Turning base of a 25 kg robot arm, 400 a year, splashed with coolant. Datum: vertical axis at floor level, x forward.

- Below: reducer case at z 179, pilot 199, twelve M10 on 233. Inside it turn a 180 mm gear, up to z 231, and a 60 mm cable tube with an 80 × 8 seal. Cables are gripped in a 64 mm bore above.
- Base motor: x −112, flange z 262, pilot 110, four M8 on 145; its 52 mm pinion meets the gear.
- Shoulder axis: x 170, z 550. Reducer seat y −55, pilot 182 × 30, sixteen M10 on 202. Motor seat y 2, same pattern as the base motor; 62 × 8 seal between.
- Stops: fixed pads at radius 207 to 232, z 186 to 216, stop it at ±171.5°. The arm's 75 mm sleeve, 170 from the shoulder axis, y −95 to −70, stops 110° behind and 137° ahead of upright.
- Conduit bracket: two M6, 24 apart, at x 86, y −67, z 392.
- Fixed base underneath: rim of radius 188 up to z 195; behind it a box, at z 180 where the stop lug passes over.
- On the outside: a lug that narrows the base's range, on two neighbours of a row of M12 at z 218, every 15° from 45° to 135° off the front on both sides; rating plate 56 × 70 at z 300, 42° right of the front.

Peak torque: 2450 N m at the base, 3060 at the shoulder.

One casting has to hold two drives at right angles, and its weight rests on the base bearing, so stiffness counts for more than lightness. I choose ductile iron, sand cast with cores and milled from four sides.

The shoulder is a 262 mm drum. Reducer and motor sit on opposite sides of one web, which keeps them on one axis. The drum stands on a hollow column with 12 mm side walls, open to the rear so that the core has an exit.

Round the base motor the casting forms a bowl with an 11 mm wall that guards its sides from knocks. Behind the motor the wall stops at z 317, so the motor's back is bare from there to its top at z 442. Four 9 mm holes drain the bowl's floor. A neck in the middle carries the 64 mm cable bore up to z 280, above any liquid on the bowl's floor.

The lug for the base stop is 28 mm wide and reaches from z 184 to 246 and out to radius 234, so it covers nearly the whole pad. Two more cast lugs beside the drum reach to y −90, and so meet the sleeve over most of its length.

The M12 thread for the hoisting eyebolt opens on a 32 mm flat, milled into the top of the drum at z 678, and is 22 mm deep from that flat. On the bare round the eyebolt's 30 mm collar would find no flat seat: 0.9 mm would stay free under it on each side. The flat lies at least 1.4 mm below the drum's surface, so it comes out whole even on a casting that is 1 mm low; at z 679 it would have only 0.4 mm.

The model, in FreeCAD:

```python
"""Turntable. J1 is the base axis, J2 the shoulder axis."""

import math
import FreeCAD as App
import Part
from FreeCAD import Vector

SHOULDER_X, SHOULDER_Z = 170, 550  # J2 from the foot of J1
STOCK = 3  # machining allowance on castings
DRAFT = 1.5
LEAD = 0.8  # lead-in chamfer of seats and spigots
CORD = 2
CORD_CORNER = 1.4
POINT, JIG_POINT = 140, 118  # drill point angles
PITCH = {3: 0.5, 4: 0.7, 5: 0.8, 6: 1, 8: 1.25, 10: 1.5, 12: 1.75, 16: 2}
CENTRE = ((0, 0),)


def frame(origin, x_dir, z_dir):
    return App.Placement(origin, App.Rotation(x_dir, z_dir.cross(x_dir), z_dir, "ZXY"))


def face(way, x=0, y=0, z=0):
    """The plane through x, y, z that looks along way."""
    normal = [(1 if way[0] == "+" else -1) * (axis == way[1]) for axis in "XYZ"]
    return frame(Vector(x, y, z), Vector(0, 1, 0) if way[1] == "X" else Vector(1, 0, 0), Vector(*normal))


def polar(radius, angle):
    return radius * math.cos(math.radians(angle)), radius * math.sin(math.radians(angle))


def radial(radius, angle, z):
    """The plane that looks outward from the Z axis."""
    return frame(Vector(*polar(radius, angle), z), Vector(*polar(1, angle + 90), 0), Vector(*polar(1, angle), 0))


def circle_of(d, count, start=0):
    return [polar(d / 2, start + 360 * k / count) for k in range(count)]


def corners(w, h, x=0, y=0):
    return [(x + i * w / 2, y + j * h / 2) for i, j in ((1, 1), (-1, 1), (-1, -1), (1, -1))]


def outline(points, z=0, inset=0):
    """A polygon of corners (x, y) or (x, y, radius); if they run anticlockwise, inset moves its sides inward."""
    spots = [Vector(p[0], p[1], z) for p in points]
    ways = [(b - a).normalize() for a, b in zip(spots, spots[1:] + spots[:1])]
    bends = []
    for k, p in enumerate(points):
        before, after = ways[k - 1], ways[k]
        turn = math.atan2(before.cross(after).z, before.dot(after))
        inward = Vector(-before.y - after.y, before.x + after.x, 0)
        corner = spots[k] + inward * (inset / (1 + before.dot(after)))
        radius = p[2] - math.copysign(inset, turn) if len(p) > 2 else 0
        reach = radius * math.tan(abs(turn) / 2)
        middle = corner + (after - before).normalize() * (radius / math.cos(turn / 2) - radius)
        bends.append((corner - before * reach, middle, corner + after * reach, radius))
    edges = []
    for bend, following in zip(bends, bends[1:] + bends[:1]):
        start, middle, end, radius = bend
        if radius:
            edges.append(Part.Arc(start, middle, end).toShape())
        edges.append(Part.LineSegment(end, following[0]).toShape())
    return Part.Wire(edges)


def oblong(w, h, radius, x=0, y=0, z=0):
    """A rectangle with round corners, or with round ends if the radius is half its height."""
    if radius < h / 2:
        return outline([(*p, radius) for p in corners(w, h, x, y)], z)
    r, s = h / 2, (w - h) / 2
    a, b, c, d = Vector(x + s, y + r, z), Vector(x - s, y + r, z), Vector(x - s, y - r, z), Vector(x + s, y - r, z)
    return Part.Wire([
        Part.LineSegment(a, b).toShape(),
        Part.Arc(b, Vector(x - s - r, y, z), c).toShape(),
        Part.LineSegment(c, d).toShape(),
        Part.Arc(d, Vector(x + s + r, y, z), a).toShape(),
    ])


def extruded(plane, wire, height, both=False):
    low = -height if both else 0
    solid = Part.Face(wire).extrude(Vector(0, 0, height - low))
    return solid.transformed((plane * App.Placement(Vector(0, 0, low), App.Rotation())).toMatrix())


def turned(profile, plane=App.Placement()):
    """A profile of (radius, height) or (radius, height, fillet), revolved about the plane's normal."""
    wire = outline(profile).rotated(Vector(0, 0, 0), Vector(1, 0, 0), 90)
    return Part.Face(wire).revolve(Vector(0, 0, 0), Vector(0, 0, 1), 360).transformed(plane.toMatrix())


def drafted(plane, points, above, below=0, edge=1):
    """An outline on the parting plane, drawn out to each side with draft, its far edges rounded."""
    halves = []
    for height in (above, -below):
        if height:
            inset = abs(height) * math.tan(math.radians(DRAFT))
            half = Part.makeLoft([outline(points), outline(points, height, inset)], True, True)
            rim = [e for e in half.Edges if abs(e.CenterOfMass.z - height) < 1e-3]
            halves.append(half.makeFillet(edge, rim).transformed(plane.toMatrix()))
    return halves


def placed(tool, plane, spots):
    return [tool.transformed((plane * App.Placement(Vector(x, y, 0), App.Rotation())).toMatrix()) for x, y in spots]


def bore(plane, d, depth, lead=LEAD, above=0):
    """A round seat with a flat floor and a lead-in; above: how far cast metal is cleared over its mouth."""
    r = d / 2
    mouth = [(r, -lead), (r + lead, 0), (0, 0)] if lead else [(r, above), (0, above)]
    return [turned([(0, -depth), (r, -depth), *mouth], plane)]


def flat(plane, w, h, radius, above):
    """A milled face on the plane, w by h with round corners; above: how far metal is cleared over it."""
    return [extruded(plane, oblong(w, h, radius), above)]


def drilled(plane, spots, d, depth, point=POINT):
    """Holes that end in a drill's point"""
    r = d / 2
    tip = r / math.tan(math.radians(point / 2))
    return placed(turned([(0, -depth - tip), (r, -depth), (r, 0), (0, 0)]), plane, spots)


def tap_drill(d, pitch):
    return round(d - pitch + 0.01, 1)


def tapped(plane, spots, d, depth, fine=0):
    """Tapped holes, drawn at the major diameter, with the tap drill's hole below them."""
    pitch = fine or PITCH[d]
    r, low = tap_drill(d, pitch) / 2, -depth - math.ceil(2 * pitch)
    tool = turned([(0, low - r / math.tan(math.radians(POINT / 2))), (r, low), (r, -depth), (d / 2, -depth), (d / 2, 0), (0, 0)])
    return placed(tool, plane, spots)


def zero_hole(plane):
    """One of the two holes across a joint that the mastering gauge's pins enter when the axis is at zero"""
    return drilled(plane, CENTRE, 5, 7, JIG_POINT)


# AC servo motors of J1 and J2, 130 flange
MOTOR_PILOT, MOTOR_PILOT_H = 110, 6
MOTOR_SPOTS = circle_of(145, 4, 45)

# J1 reducer: cycloidal, hollow unit 120
J1_PILOT, J1_PILOT_H, J1_OUTPUT_H = 199, 24, 44
J1_SPOTS = circle_of(233, 12, 180 / 12)

# J2 reducer: cycloidal, unit 125
J2_FLANGE_D, J2_PILOT, J2_PILOT_H, J2_OUTPUT_H = 221, 182, 30, 44
J2_HUB = 45  # the input's diameter
J2_SPOTS = circle_of(202, 16, 180 / 16)

J1_MODULE, J1_PINION_TEETH, J1_GEAR_TEETH = 2, 24, 88
J1_CENTRES = J1_MODULE * (J1_PINION_TEETH + J1_GEAR_TEETH) / 2
PLUG_D, PLUG_PITCH = 10, 1  # grease plugs, DIN 906


def grease_port(plane, spots, depth):
    return tapped(plane, spots, PLUG_D, depth, PLUG_PITCH)


J1_SEAT = 135
GUARD_TOP = 216
LUG_W = 28
ZERO_ANGLE = 40
TABLE_R, TABLE_LOW, TABLE_FLOOR, TABLE_WALL = 204, 198, 212, 11
J1_FLANGE_Z = J1_SEAT + J1_OUTPUT_H  # where the turntable sits on the reducer's case
CHAMBER_Z, J1_MOTOR_Z, PINION_FLOOR, PINION_ROOM = 236, 262, 209, 58
TABLE_NECK_R, TABLE_NECK_BORE, TABLE_NECK_TOP = 40, 64, 280  # the neck that clamps the harness
LUG_ROOT, LUG_TIP, LUG_LOW, LUG_HIGH = 194, 234, 184, 246  # the lug reaches over the whole of a stop pad
LIMIT_ANGLES, LIMIT_Z = range(45, 136, 15), 218
SHIELD_TOP = [(-215, 420), (-72, 420, 30), (5, 362, 60), (215, 362)]  # the shield's rim, from the side
SHIELD_NOTCH = [(116, 450), (112, 350, 45), (55, 317, 60)]  # one half of the notch for the J1 motor, from the rear
COLUMN = [(64, 205), (194, 205), (200, 266, 60), (284, 428, 120), (294, 550), (44, 550), (10, 425, 30), (64, 290, 60)]
COLUMN_NEAR, COLUMN_FAR, COLUMN_WALL = 64, 34, 12
J2_DRUM, DRUM_NEAR, DRUM_FAR = 262, 92, 36
JOINT_Y = -95  # the arm's joint face at the shoulder
OUTPUT_Y = JOINT_Y - 4  # the face of the J2 reducer's output
MOTOR_Y = 2  # the seat of the J2 motor
J2_SEAT_Y = OUTPUT_Y + J2_OUTPUT_H
J2_RANGE, J2_STOP_R, J2_PIN_ANGLE, J2_STOP_LEAD, STOP_LUG = (-95, 150), 170, -14, 19.5, 90
J2_STOP_ANGLES = [J2_PIN_ANGLE + end + math.copysign(J2_STOP_LEAD, end) for end in J2_RANGE]  # cast lugs on the column, from upright toward the front
BRACKET_X, BRACKET_Y, BRACKET_Z, BRACKET_SPOTS = 86, -67, 392, [(-12, 0), (12, 0)]
RATING_ANGLE, RATING_R, RATING_Z, RATING_W, RATING_H = -42, 204, 300, 56, 70


def shoulder(way, y):
    return face(way, SHOULDER_X, y, SHOULDER_Z)


def joint_pockets(plane, near, seat):
    """The drafted steps that a reducer's flange and pilot go into, as cast"""
    mouth, pilot, floor = J2_FLANGE_D / 2 + 2.5, J2_PILOT / 2 - STOCK, seat - J2_PILOT_H - 2
    return turned([(0, floor), (pilot - 1, floor), (pilot, seat + STOCK), (mouth, seat + STOCK), (mouth + 1.5, near + 1), (0, near + 1)], plane)


def column_room():
    """The column's hollow, open to the rear and clear of the neck"""
    mouth = TABLE_NECK_R + 10
    depth = COLUMN_NEAR + COLUMN_FAR - 2 * COLUMN_WALL
    side = outline([(mouth, TABLE_NECK_TOP + 20), (mouth, 262), (122, 262, 10), (122, 220, 10), (180, 220, 10), (187, 268, 30), (272, 432, 60), (277, SHOULDER_Z), (58, SHOULDER_Z), (24, 425, 10), (28, 406), (-5, 406)])
    room = Part.Face(side).extrude(Vector(0, 0, depth))
    room = room.cut(Part.makeCylinder((J2_DRUM - 16) / 2, depth + 2, Vector(SHOULDER_X, SHOULDER_Z, -1)))
    # the two sharp edges where the hollow runs out along the drum
    room = room.makeFillet(6, [e for e in room.Edges if e.BoundBox.YMin > 480])
    return room.transformed(face("-Y", y=COLUMN_FAR - COLUMN_WALL).toMatrix())


def drum():
    """The drum around J2, drafted to both sides; its seam lies under a stop lug"""
    r, slope = J2_DRUM / 2, math.tan(math.radians(DRAFT))
    turn = App.Placement(Vector(0, 0, 0), App.Rotation(Vector(0, 0, 1), 90 - J2_STOP_ANGLES[0]))
    return turned([(0, -DRUM_FAR), (r - DRUM_FAR * slope, -DRUM_FAR, 5), (r, 0), (r - DRUM_NEAR * slope, DRUM_NEAR, 5), (0, DRUM_NEAR)], shoulder("-Y", 0) * turn)


def bracket_pad():
    height = STOCK - BRACKET_Y - COLUMN_NEAR + 10
    inset = height * math.tan(math.radians(3))
    low = oblong(48, 26, 13, BRACKET_X, BRACKET_Z)
    high = oblong(48 - 2 * inset, 26 - 2 * inset, 13 - inset, BRACKET_X, BRACKET_Z, height)
    return Part.makeLoft([low, high], True, True).transformed(face("-Y", y=10 - COLUMN_NEAR).toMatrix())


def turntable_blank():
    wall, inner, parting = TABLE_R - 3, TABLE_R - 3 - TABLE_WALL, face("-Y")
    table = turned([(0, J1_FLANGE_Z - STOCK), (131, J1_FLANGE_Z - STOCK), (133, TABLE_LOW, 6), (TABLE_R, TABLE_LOW, 3), (TABLE_R, 226), (wall, 232), (wall, 345, 160), (160, 432),
                    (160 - TABLE_WALL, 430), (inner, 343, 150), (inner, TABLE_FLOOR, 10), (112, TABLE_FLOOR, 8), (112, 250, 8), (TABLE_NECK_R + 8, 250), (TABLE_NECK_R, 258, 6), (TABLE_NECK_R, TABLE_NECK_TOP), (0, TABLE_NECK_TOP)])
    table = table.cut(extruded(parting, outline([*SHIELD_TOP, (215, 450), (-215, 450)]), TABLE_R + 10, both=True))
    notch = [(side * y, -z, *r) for side in (1, -1) for y, z, *r in SHIELD_NOTCH[::side]]
    table = table.cut(extruded(face("-X", -60), outline(notch), TABLE_R))

    plinth = outline([(-44, -70, 20), (-44, 70, 20), (-182, 70), (-195, 25), (-195, -25), (-182, -70)])
    table = table.fuse(extruded(face("+Z", z=TABLE_FLOOR - 2), plinth, J1_MOTOR_Z - TABLE_FLOOR - 6)).removeSplitter()  # the motor's plinth
    table = table.fuse(extruded(face("+Z", -J1_CENTRES, 0, J1_MOTOR_Z - 10), oblong(134, 134, 22), 10 + STOCK)).removeSplitter()
    table = table.cut(extruded(face("-Y", -165, 0, TABLE_FLOOR + 12), oblong(28, 20, 8), 72, both=True))  # cores out the plinth

    column = drafted(parting, COLUMN, COLUMN_NEAR, COLUMN_FAR, edge=8)
    table = table.fuse(column + [bracket_pad()]).removeSplitter()
    table = table.fuse(drum()).removeSplitter()
    for angle in J2_STOP_ANGLES:
        turn = App.Placement(Vector(0, 0, 0), App.Rotation(Vector(0, 0, 1), 90 - angle))
        stop = [(*p, 10) for p in corners(72, 36, J2_STOP_R - 20)]
        table = table.fuse(drafted(shoulder("-Y", 0) * turn, stop, STOP_LUG, edge=4)).removeSplitter()
    table = table.cut(column_room())

    lug = [(LUG_ROOT, LUG_LOW, 4), (LUG_TIP, LUG_LOW, 4), (LUG_TIP, GUARD_TOP + 4, 8), (wall + 4, LUG_HIGH, 8), (LUG_ROOT, LUG_HIGH, 4)]
    table = table.fuse(drafted(parting, lug, LUG_W / 2, LUG_W / 2, edge=2)).removeSplitter()  # the lug that meets the stop block's pads
    ends = [Vector(*polar(RATING_R, RATING_ANGLE), 0) + Vector(*polar(side * (RATING_W / 2 + 2), RATING_ANGLE + 90), 0) for side in (-1, 1)]
    pad = [(ends[0].x, ends[0].y), (ends[1].x, ends[1].y), (ends[1].x - 1, ends[1].y + 18), polar(RATING_R - 8, RATING_ANGLE), (ends[0].x + 1, ends[0].y + 12)]
    table = table.fuse(extruded(face("+Z", z=RATING_Z), outline(pad), RATING_H / 2 + 2, both=True)).removeSplitter()  # pad for the rating plate

    table = table.cut(joint_pockets(shoulder("-Y", 0), DRUM_NEAR, -J2_SEAT_Y))
    table = table.cut(turned([(0, MOTOR_Y + STOCK), (104, MOTOR_Y + STOCK, 10), (108, DRUM_FAR + 1), (0, DRUM_FAR + 1)], shoulder("+Y", 0)))
    table = table.cut(turned([(0, 170), (J1_PILOT / 2 - STOCK, 170), (J1_PILOT / 2 - STOCK, 203), (92, 203), (92, CHAMBER_Z - STOCK), (29, CHAMBER_Z - STOCK), (29, TABLE_NECK_TOP - 5),
                              (TABLE_NECK_BORE / 2 + STOCK, TABLE_NECK_TOP + 1), (0, TABLE_NECK_TOP + 1)]))  # the flare leads the cable seal in
    table = table.cut(Part.makeCylinder(PINION_ROOM / 2, 60, Vector(-J1_CENTRES, 0, PINION_FLOOR)))
    return table.removeSplitter()


table_plane = face("-Z", z=J1_FLANGE_Z)
chamber_plane = face("-Z", z=CHAMBER_Z)
motor_plane = face("+Z", -J1_CENTRES, 0, J1_MOTOR_Z)
j2_plane = shoulder("-Y", J2_SEAT_Y)
j2_motor_plane = shoulder("+Y", MOTOR_Y)
bracket_plane = face("-Y", BRACKET_X, BRACKET_Y, BRACKET_Z)
eye_plane = face("+Z", SHOULDER_X, -20, SHOULDER_Z + J2_DRUM / 2 - 3)

table_face = bore(table_plane, 272, 0, 0, STOCK)
table_pilot = bore(table_plane, J1_PILOT, J1_PILOT_H + 3)
table_chamber = bore(table_plane, 190, CHAMBER_Z - J1_FLANGE_Z, 0)
table_seal_seat = bore(chamber_plane, 80, 8.5)
table_tube_way = bore(chamber_plane, TABLE_NECK_BORE, TABLE_NECK_TOP - CHAMBER_Z + 2, 0)
table_case_threads = tapped(table_plane, J1_SPOTS, 10, 19)
table_motor_face = flat(motor_plane, 138, 138, 24, STOCK)
table_motor_seat = bore(motor_plane, MOTOR_PILOT, MOTOR_PILOT_H + 1, CORD_CORNER * CORD)
table_motor_threads = tapped(motor_plane, MOTOR_SPOTS, 8, 19)
table_grease = grease_port(chamber_plane, [polar(72, -105)], 18)
table_j2_face = bore(j2_plane, J2_FLANGE_D + 3, 0, 0, STOCK)
table_j2_pilot = bore(j2_plane, J2_PILOT, J2_PILOT_H + 1)
table_j2_threads = tapped(j2_plane, J2_SPOTS, 10, 21)
table_j2_through = drilled(j2_plane, J2_SPOTS[::2], tap_drill(10, PITCH[10]), 74)
table_bracket_face = flat(bracket_plane, 52, 30, 15, STOCK)
table_bracket_threads = tapped(bracket_plane, BRACKET_SPOTS, 6, 18)
table_j2_motor_face = bore(j2_motor_plane, 180, 0, 0, STOCK)
table_j2_motor_seat = bore(j2_motor_plane, MOTOR_PILOT, MOTOR_PILOT_H + 1)
table_j2_seal_seat = bore(shoulder("+Y", MOTOR_Y - MOTOR_PILOT_H - 1), 62, 10)
table_j2_input_way = bore(j2_motor_plane, J2_HUB + 5, 27, 0)
table_j2_motor_threads = tapped(j2_motor_plane, MOTOR_SPOTS, 8, 18)
table_drains = drilled(face("-Z", z=TABLE_LOW), corners(150, 236), 9, TABLE_FLOOR - TABLE_LOW + 1)
table_column_drain = drilled(face("-Z", z=TABLE_LOW), [(150, 15)], 9, 26, JIG_POINT)
table_eye_seat = bore(eye_plane, 32, 0, 0, STOCK + 1)  # a flat on the drum for the eyebolt's collar
table_eye_thread = tapped(eye_plane, CENTRE, 12, 22)  # for the eyebolt that the turntable is hoisted by
table_zeros = zero_hole(radial(TABLE_R + 0.3, ZERO_ANGLE, TABLE_LOW + 9)) + zero_hole(face("+X", SHOULDER_X + J2_DRUM / 2 - 2, -80, SHOULDER_Z))
table_limit_threads = [tool for side in (1, -1) for angle in LIMIT_ANGLES for tool in tapped(radial(TABLE_R + 0.3, side * angle, LIMIT_Z), CENTRE, 12, 20)]
table_lug_holes = [drilled(shoulder(way, y), [polar(J2_STOP_R - 10, side * (90 - angle)) for angle in J2_STOP_ANGLES], 9, depth) for way, y, side, depth in (("-Y", -STOP_LUG, 1, 48), ("+Y", COLUMN_FAR, -1, 78))]
table_j2_grease = grease_port(j2_motor_plane, [(0, -78)], 28)

table = turntable_blank()
for tools in (
    table_face + table_motor_face + table_j2_face + table_j2_motor_face + table_bracket_face + table_eye_seat,
    table_pilot + table_motor_seat + table_j2_pilot + table_j2_motor_seat,
    table_chamber + table_j2_seal_seat,
    table_seal_seat + table_j2_input_way,
    table_tube_way + table_case_threads + table_motor_threads + table_grease + table_j2_threads + table_bracket_threads + table_j2_motor_threads + table_j2_grease + table_drains,
    table_column_drain + table_eye_thread + table_zeros + table_limit_threads,
    *table_lug_holes,
    table_j2_through,
):
    table = table.cut(tools)

result = table.removeSplitter()
Part.show(result)
```
